The two main gauges of a car instrument cluster each need a lit pointer: 600,000 a year. Datum, mm: dial face z=0 on the shaft's axis, driver at positive z.

The motor's steel shaft is Ø1.0 and ends at z=-3.6; the motor's nose reaches z=-12.1. The pointer is pressed on from the front at any angle and must stay there by itself. The dial has an Ø11.2 hole, and its ticks begin at radius 41.3.

Two LEDs beside the shaft shine forward through that hole. They are the blade's only light and must not be seen directly. A dark cap hides the hub: outside Ø13.4, inside Ø10.8, ceiling z=6.8, with a slot 2.8 wide for the blade. It snaps under hub and blade at about z=4.6.

Seen from 10° above, the tip's reading may shift by at most 1 mm. Keep 2 mm off the dial outside the cap. Up to 85 °C.

The pointer is its own light guide, so it is clear red plastic. Polycarbonate is chosen over acrylic because the press fit strains it for life, at up to 85 °C. It is injection moulded with polished mirrors.

Light enters the hub's underside on both sides of the stem. There a 45° cone, centred on the blade's root, turns it into the blade. A flat band 4 mm wide across the hub is left for an opaque white print that hides the LEDs. The white also covers the stem, but not its bore, and the blade's whole underside, where it scatters the light forward to the driver.

The blade leaves the cap at z=4.8, above the cap's catches, then falls to z=2.6 at the tip. The tip's top edge is at 4.2, so the reading shifts 4.2 x tan 10° = 0.74 mm. The blade narrows from 2.4 to 1.2 mm and ends at radius 38, short of the ticks.

The stem's bore has three flats, 0.03 mm tight on the shaft over 4.9 mm. They grip at any angle, and the bore's end sets the height. A cone at its mouth finds the shaft.

The part in CadQuery (millimetres):

```python
"""Long pointer."""

import cadquery as cq

DRAFT = 1
LONG = (38, 13.2)
BLADE_W, TIP_W, BLADE_Z, BLADE_TOP, TIP_Z, TIP_TOP = 2.4, 1.2, 4.8, 8.2, 2.6, 4.2
CAP_TOP = 8
CAP_WALL = 1.2
CAP_GRIP = 0.08
STEM_D, STEM_END, SHAFT_GRIP = 4, -9, 0.03
COLLECTOR = 1.6  # radius of the hub's conical mirrors about the blade's root, in hub radii
BOARD_Z = -14
BOARD_T = 1.6
BOARD_BACK = BOARD_Z - BOARD_T
SHAFT_D = 1
SHAFT_TOP = 12


def turned(profile, x=0):
    """A profile of (r, z) points, revolved about z."""
    return cq.Workplane("XZ", origin=(x, 0, 0)).polyline(profile).close().revolve(360, (0, 0, 0), (0, 1, 0))


def blade_underside(tip, cap_d):
    """Outside the cap the blade sinks toward the dial."""
    return [(cap_d / 2 + 1, BLADE_Z), (tip, TIP_Z)]


def pointer(tip, cap_d):
    """The blade lies along +x; two mirrors in the hub turn the light into it."""
    hub_r, hub_top = cap_d / 2 - CAP_WALL, CAP_TOP - CAP_WALL
    tail, mirror_r, hub_t = 0.4 - hub_r, COLLECTOR * hub_r, hub_top - BLADE_Z

    side = (
        cq.Workplane("XZ")
        .polyline([(tail, BLADE_Z), *blade_underside(tip, cap_d), (tip, TIP_TOP), (cap_d / 2, BLADE_TOP), (tail + 1, BLADE_TOP), (tail, BLADE_TOP - 1)])
        .close()
        .extrude(BLADE_W, both=True)
    )
    blade = (
        cq.Workplane("XY", origin=(0, 0, TIP_Z))
        .polyline([(tail, -BLADE_W / 2), (cap_d / 2, -BLADE_W / 2), (tip, -TIP_W / 2), (tip, TIP_W / 2), (cap_d / 2, BLADE_W / 2), (tail, BLADE_W / 2)])
        .close()
        .extrude(BLADE_TOP - TIP_Z, taper=DRAFT)
        .intersect(side)
    )

    # The opaque white underside covers the stem and a band of its width. Light enters beside it, where a 45 degree cone under the cap aims it at the blade's root
    root = cq.Workplane("XY", origin=(0, 0, BLADE_Z))
    band = root.rect(2 * cap_d, STEM_D).extrude(hub_t, taper=DRAFT)
    hub = (
        turned([(0, BLADE_Z), (mirror_r, BLADE_Z), (mirror_r - hub_t, hub_top), (0, hub_top)], x=hub_r)
        .union(band)
        .intersect(root.circle(hub_r + CAP_GRIP / 2).extrude(hub_t))
    )

    # Three flats in the stem's bore press on the standard 1.0 mm gauge shaft, and the bore's end sets the height
    stem = root.circle(STEM_D / 2).extrude(STEM_END - BLADE_Z, taper=DRAFT)
    bore = (
        cq.Workplane("XY", origin=(0, 0, STEM_END))
        .polygon(3, 2 * (SHAFT_D - SHAFT_GRIP))
        .extrude(BOARD_BACK + SHAFT_TOP - STEM_END)
        .edges("|Z")
        .fillet(0.35)
    )
    lead_in = turned([(0, STEM_END), (SHAFT_D, STEM_END), (0, STEM_END + SHAFT_D)])

    return blade.union(hub).union(stem).cut(bore).cut(lead_in)


result = pointer(*LONG)
```
